A flat lid closes the opening over a servomotor's plugs in a robot's forearm, and the joint has to reach IP54 against dust, spatter and splashes. Design the seal for it.

The lid is 3 mm aluminium sheet, 114 × 72 mm with 5 mm corner radii. The opening beneath is 86 × 56 mm with 8 mm radii, centred under the lid, in a milled face. Four M4 screws stand at ±50 and ±29 mm from the centre. Each passes through a steel ring 8 mm in outside diameter and 1.3 mm high, which sets the gap between lid and face.

The lid comes off whenever a motor is changed, and the seal should survive that. Thin sheet bends easily, so the seal must not push hard. 120 a year.

A 3 mm lid held only at its corners would bow over a hard rubber seal. Closed-cell sponge closes under a light push, so I use 2 mm sheet. The steel rings stop the lid at 1.3 mm, which squeezes the sponge by 35% however hard the screws are tightened.

The outline follows the lid, 114 × 72 mm, and the window follows the opening, 86 × 56 mm. That leaves a band 8 mm wide along the sides and 14 mm at the ends, where the screws stand.

The four holes are 8 mm, the size of the rings, so the rings sit in the gasket and bear metal to metal. Outside each hole 3 mm of sponge remains, and about 5.5 mm toward the window. Laser cutting suits the small number, since no punch has to be paid for.

The part in CadQuery (millimetres):

```python
"""Motor lid gasket."""

import cadquery as cq

GASKET = 2
MOTOR_LID = (114, 72)
LID_SPACER = (4.1, 8, 1.3)
length, width = MOTOR_LID

mouth = (
    cq.Workplane("XY")
    .rect(length - 28, width - 16)
    .extrude(GASKET)
    .edges("|Z")
    .fillet(8)
)

gasket = (
    cq.Workplane("XY")
    .rect(length, width)
    .extrude(GASKET)
    .edges("|Z")
    .fillet(5)
    .cut(mouth)
)

spacers = (
    cq.Workplane("XY")
    .rarray(length - 14, width - 14, 2, 2)
    .circle(LID_SPACER[1] / 2)
    .extrude(GASKET)
)

result = gasket.cut(spacers)
```
